Needed 30,000 times a year, this cover closes the top of a robotic mower's lid and shades its stereo camera, in sun, rain and under a palm pressing with 150 N. Measured from the axis of the height dial and the lid's flat roof, it is screwed from inside at 46 mm to each side, 78 forward, and 50 to each side, 86 back; it frames the dial (68 mm across, nine settings 40 degrees apart), a keypad pedestal of 88 x 62 mm centred 132 back with its top at 12.7, and a rain dish of 12 x 22 mm, 57 to the right and 118 back. The lenses look forward from 153 mm ahead, 29 to each side and 16 below the roof, and need 40 degrees of free view upwards; a stop lever's hinge arms, 58 to each side and 144 back, reach 11 mm above the roof and must not lift out.

Sun and rain call for ASA, and the wells, bosses and hood come out of one mould. The wall is 2.5 mm.

Four bosses reach down to the roof and take 2.9 mm screws from inside, so no screw shows on top. The hood's lip stands about 21 mm ahead of the lenses and 19 mm above them, which leaves some 42 degrees of view.

The dial sits in a well with a 70 mm hole and a bevelled rim. Nine ticks are sunk in the bevel, one for each setting. Upper ends square to the bevel would undercut the mould's upward pull by 0.3 mm, so these ends lean outward by 5 degrees from upright. The keypad's opening is 84 x 58 mm, smaller than its pedestal, so the rim overlaps it with 0.3 mm to spare, and a pressing palm is soon carried by the lid. Two short ribs end 0.2 mm above the hinge arms and keep them in place. The rear edge leans 4 degrees for the mould.

The model, in FreeCAD:

```python
"""Top cover, in the mower's frame: x to its left, y to its rear, z up from the lawn, origin under the middle of the wheel axle.
The dial's axis stands at x = 0, y = -190, and the lid's flat roof lies at z = 216."""

import math
import FreeCAD as App
import Part
from FreeCAD import Vector

TRIM = 2.5
PIN_DRAFT = 0.6
SHUT_OFF = 4
COVE = 1.5
RIB_COVE = 0.7
SMALL_BOSS_D = 6.5
SMALL_PILOT_D = 2.3
COVER_ROWS = ((-372, 66, 220, 83, 191), (-335, 66, 222, 82, 194), (-295, 66, 224, 81, 198), (-250, 66, 226, 79, 205), (-195, 66, 228.5, 77, 214),
              (-135, 66, 230.5, 75, 222), (-75, 66, 232, 73, 227), (-10, 65, 233, 72, 229))
COVER_CROWN = 2
COVER_END_Y = -18
HOOD_MOUTH = ((-364.5, 219.5), (-336, 174))  # y, z
COVER_EDGE = ((-328, 174), (-295, 182), (-250, 193), (-195, 204), (-135, 214), (-75, 220), (0, 223))  # y, z
DIAL_Y = -190
DIAL_SEAT = (40, 231, 35, 225)  # radius and height at the cover's top, and at the foot of the bevel
KEYPAD_Y, KEYPAD_SIZE, KEYPAD_Z = -58, (84, 58, 9), 229
RAIN_AT = (-57, -72)
RAIN_SIZE = (12, 22, 5)
STOP_Z = (221.5, 229.5, 234, 239.5)  # lower edge, shoulder, waist, top
STOP_HINGE = (58, -46)
STOP_ARM = (3, 5.5, 8)
COVER_SCREWS = ((46, -268), (50, -104))
ROOF_Z = 216
DETENTS = 9
DETENT_STEP = 40


def tan(degrees):
    return math.tan(math.radians(degrees))


def both(*places):
    """The places, and their mirror images on the right side."""
    return [(s * p[0], *p[1:]) for p in places for s in ((1, -1) if p[0] else (1,))]


def polygon(points):
    """A flat face with straight edges."""
    return Part.Face(Part.makePolygon([*points, points[0]]))


def outline(corners, grow=0.0, z=0.0):
    """A wire round convex corners (x, y, radius), counter-clockwise, grown all round by grow."""
    points, stations = [Vector(c[0], c[1], z) for c in corners], []
    for k, p in enumerate(points):
        a = (p - points[k - 1]).normalize()
        b = (points[(k + 1) % len(points)] - p).normalize()
        turn = math.atan2(a.cross(b).z, a.dot(b))
        out = (a + b).cross(Vector(0, 0, 1)).normalize()
        p = p + out * (grow / math.cos(turn / 2))
        r = corners[k][2] + grow if len(corners[k]) > 2 else 0
        leg, sag = r * math.tan(turn / 2), r / math.cos(turn / 2) - r
        stations.append((p - a * leg, p - out * sag, p + b * leg, r))
    edges = []
    for k, (first, middle, last, r) in enumerate(stations):
        if (first - stations[k - 1][2]).Length > 1e-6:
            edges.append(Part.LineSegment(stations[k - 1][2], first).toShape())
        if r:
            edges.append(Part.Arc(first, middle, last).toShape())
    return Part.Wire(edges)


def oblong(width, length, radius, at=(0, 0)):
    return [(at[0] + sx * width / 2, at[1] + sy * length / 2, radius) for sx, sy in ((1, -1), (1, 1), (-1, 1), (-1, -1))]


def block(corners, z0, z1, grow, draft):
    """The outline at z0, drawn to z1; it narrows by the draft on its way."""
    if not draft:
        return Part.Face(outline(corners, grow, z0)).extrude(Vector(0, 0, z1 - z0))
    return Part.makeLoft([outline(corners, grow, z0), outline(corners, grow - abs(z1 - z0) * tan(draft), z1)], True, True)


def across(profile, x0=-250, x1=250):
    """A side view (y, z) drawn across the mower."""
    return polygon([Vector(x0, y, z) for y, z in profile]).extrude(Vector(x1 - x0, 0, 0))


def under(edge):
    """All that lies under a line of the side view."""
    return across([(edge[0][0], -50), *edge, (edge[-1][0], -50)])


def posts(places, d, root, tip):
    """Round bosses or core pins along z: d across at the tip, thicker by the draft at the root."""
    wide = d / 2 + abs(tip - root) * tan(PIN_DRAFT)
    way = Vector(0, 0, 1 if tip > root else -1)
    return [Part.makeCone(wide, d / 2, abs(tip - root), Vector(x, y, root), way) for x, y in places]


def pilots(places, d, mouth, floor):
    """Cored holes that narrow by the draft from d, a little way inside their mouth."""
    return posts(places, d - 2 * (abs(floor - mouth) - 4) * tan(PIN_DRAFT), mouth, floor)


def rib(a, b, root, tip, t=1.6):
    """A rib along z from a to b in plan: t thick at its tip."""
    a, b = Vector(*a, 0), Vector(*b, 0)
    side = (b - a).normalize().cross(Vector(0, 0, 1)) * (t / 2)
    return block([(p.x, p.y) for p in (a + side, b + side, b - side, a - side)], tip, root, 0, -PIN_DRAFT)


def inside_edges(shape, least=30):
    """The edges where two faces meet in an inside corner, turning by more than so many degrees."""
    found = []
    for edge in shape.Edges:
        faces = shape.ancestorsOfType(edge, Part.Face)
        if len(faces) != 2:
            continue
        p = edge.valueAt((edge.FirstParameter + edge.LastParameter) / 2)
        m, n = (face.normalAt(*face.Surface.parameter(p)) for face in faces)
        # a step out of one face and into the other stays in the plastic only at an inside corner
        if math.degrees(m.getAngle(n)) > least and shape.isInside(p + (m - n) * 0.05, 1e-6, False):
            found.append((p.dot(Vector(1, math.e, math.pi)), edge))
    found.sort(key=lambda f: f[0])  # along a skew line, so that no two edges tie
    return [edge for _, edge in found]


def cover_body(inset=0.0):
    wires = []
    for y, x1, z1, x2, z2 in COVER_ROWS:
        half = [Vector(x2 + (z2 - 160) * tan(2), 160 - inset, 0), Vector(x2, z2, 0), Vector(x1, z1, 0), Vector(0, z1 + 2 * COVER_CROWN, 0)]
        lines = [a - b for a, b in zip(half, half[1:])]
        normals = [Vector(v.y, -v.x, 0).normalize() for v in lines]
        shifts = [normals[0], *((m + n) * (1 / (1 + m.dot(n))) for m, n in zip(normals, normals[1:])), Vector(0, -1 / abs(normals[-1].y), 0)]
        foot, facet, crease, crown = [Vector(p.x + s.x * inset, y, p.y + s.y * inset) for p, s in zip(half, shifts)]
        left = [foot, facet, crease]
        right = [Vector(-p.x, p.y, p.z) for p in reversed(left)]
        corners = right + left
        arch = Part.BezierCurve()
        arch.setPoles([crease, crown, right[0]])
        wires.append(Part.Wire([arch.toShape(), *(Part.LineSegment(a, b).toShape() for a, b in zip(corners, corners[1:]))]))
    return Part.makeLoft(wires, True, False, False, 8)


def cover_trims():
    end, lean = COVER_ROWS[-1][-1], 20 * tan(SHUT_OFF)  # the rear edge leans
    behind = across([(COVER_END_Y + lean, end - 20), (COVER_END_Y - lean, end + 20), (60, end + 20), (60, end - 20)])
    y, z = HOOD_MOUTH[0]
    before = across([(-400, z), (y, z), (y + 2, 300), (-400, 300)])
    return [under([(-400, z), *HOOD_MOUTH, *COVER_EDGE]), before, behind]


def cover_wells(grow=0.0):
    """The bevelled wells of the dial and the keypad; grown, the plastic round them."""
    r1, z1, r0, z0 = DIAL_SEAT
    rise = 12
    wide = r0 + (r1 - r0) * rise / (z1 - z0)
    pad = oblong(*KEYPAD_SIZE, (0, KEYPAD_Y))
    if grow:
        return [Part.makeCone(r0 + grow - 1, wide + grow, rise + 1.5, Vector(0, DIAL_Y, z0 - 1.5)),
                block(pad, KEYPAD_Z, KEYPAD_Z + rise, grow - 1, -40)]
    return [Part.makeCylinder(r0, 3, Vector(0, DIAL_Y, z0 - 3)),
            Part.makeCone(r0, wide, rise, Vector(0, DIAL_Y, z0)),
            block(pad, KEYPAD_Z + 0.9, KEYPAD_Z + rise, 0, -40),
            block(pad, KEYPAD_Z - 3, KEYPAD_Z + 0.9, 0, 0)]


def dial_ticks():
    """One tick for each 5 mm of cutting height."""
    r1, z1, r0, z0 = DIAL_SEAT
    slope = math.degrees(math.atan2(z1 - z0, r1 - r0))
    # the upper end leans outward by 5 degrees from upright, so that the mould pulls off upwards
    tick = polygon([Vector(x, -0.6, z) for x, z in ((-2, -0.4), (1, -0.4), (1 + tan(slope + 5), 0.6), (-2, 0.6))]).extrude(Vector(0, 1.2, 0))
    on_bevel = App.Placement(Vector((r0 + r1) / 2 - 0.4, 0, (z0 + z1) / 2 - 0.5), App.Rotation(Vector(0, 1, 0), -slope))
    ticks = []
    for k in range(DETENTS):
        turn = App.Placement(Vector(0, DIAL_Y, 0), App.Rotation(Vector(0, 0, 1), 180 + k * DETENT_STEP))
        ticks.append(tick.transformed((turn * on_bevel).toMatrix()))
    return ticks


cover = cover_body().cut(cover_body(TRIM).cut(cover_wells(3.2)))
cover = cover.cut(cover_trims()).Solids[0]
cover = cover.makeFillet(COVE, inside_edges(cover))
# screw bosses
mid_wall = cover_body(TRIM / 2)
bosses = [p.common(mid_wall).Solids[0] for p in posts(both(*COVER_SCREWS), SMALL_BOSS_D, 240, ROOF_Z)]
cover = cover.fuse(bosses).removeSplitter().Solids[0]
cover = cover.makeFillet(RIB_COVE, inside_edges(cover))
cover = cover.cut(cover_wells())
cover = cover.cut(dial_ticks())
cover = cover.cut(block(oblong(*RAIN_SIZE, RAIN_AT), 222, 240, 0.5, 0))
pilot_floor = cover_body(TRIM * 0.8)
cover = cover.cut([p.common(pilot_floor).Solids[0] for p in pilots(both(*COVER_SCREWS), SMALL_PILOT_D, ROOF_Z, 240)])
# ribs that keep the stop bar's hinge in its forks
ribs = [rib((x - 3, y), (x + 3, y), 240, STOP_Z[0] + STOP_ARM[1] + 0.2).common(mid_wall).Solids[0] for x, y in both(STOP_HINGE)]
cover = cover.fuse(ribs).removeSplitter()

result = cover
Part.show(result)
```
